A mower's cutting deck hangs from two pairs of arm eyes, and each pair is joined to the deck by this part, 60,000 a year. From the mower's middle plane, the deck's cheeks stand between 50 and 53.5 mm on both sides with 5.1 mm holes, the arms' eyes between 54 and 62 mm with 5.2 mm holes, and the surrounding well's walls at 69 mm; a motor housing lies 5.5 mm from the hole's axis. The joint swings 8° both ways among wet clippings, must come apart for repair, and at worst carries the mower's whole 54 N when it is set down on its deck.

One straight rod right across keeps both sides in line and needs no fixing in the cheeks, so it can slide in from one side. The holes ask for 5 mm. The worst load is 27 N a side, over the 6.3 mm between the middles of cheek and eye: 27 × 6.3 / 12.3 mm³ = 14 MPa, which is little for steel. At this size it also clears the motor housing by 3 mm.

The rod is cut from bright stainless 303 bar, which turns freely and will not rust fast in the eyes. Only its ends are machined. Each has a groove 0.8 mm wide and 4 mm across its floor, for a standard DIN 6799 clip that comes off with a screwdriver. The grooves begin 62.3 mm from the middle, 0.3 mm outside the eyes, so the arms stay free to swing. The length of 131 mm leaves solid metal beyond each groove and 3.5 mm to the walls. A 1 mm chamfer leads the rod into the holes.

The model, in build123d:

```python
"""Lift rod. Along z about its middle, with a groove for a DIN 6799 4 clip at each end"""

from build123d import *

ARM_Y = 58
ARM_EYE_WIDTH = 8
PIN_D = 5
LIFT_ROD_LENGTH = 131
ROD_CHAMFER = 1
LIFT_ROD_GROOVE = ARM_Y + ARM_EYE_WIDTH / 2 + 0.3


def turned(points):
    """A half section (r, z), revolved about z."""
    with BuildPart() as body:
        with BuildSketch(Plane.XZ):
            Polygon(*points, align=None)
        revolve(axis=Axis.Z)
    return body.part


half, groove, r = LIFT_ROD_LENGTH / 2, LIFT_ROD_GROOVE, PIN_D / 2
end = [(r, groove), (2, groove), (2, groove + 0.8), (r, groove + 0.8), (r, half - ROD_CHAMFER), (r - ROD_CHAMFER, half), (0, half)]
with BuildPart() as rod:
    add(turned([*((a, -b) for a, b in end[::-1]), *end]))

result = rod.part
```
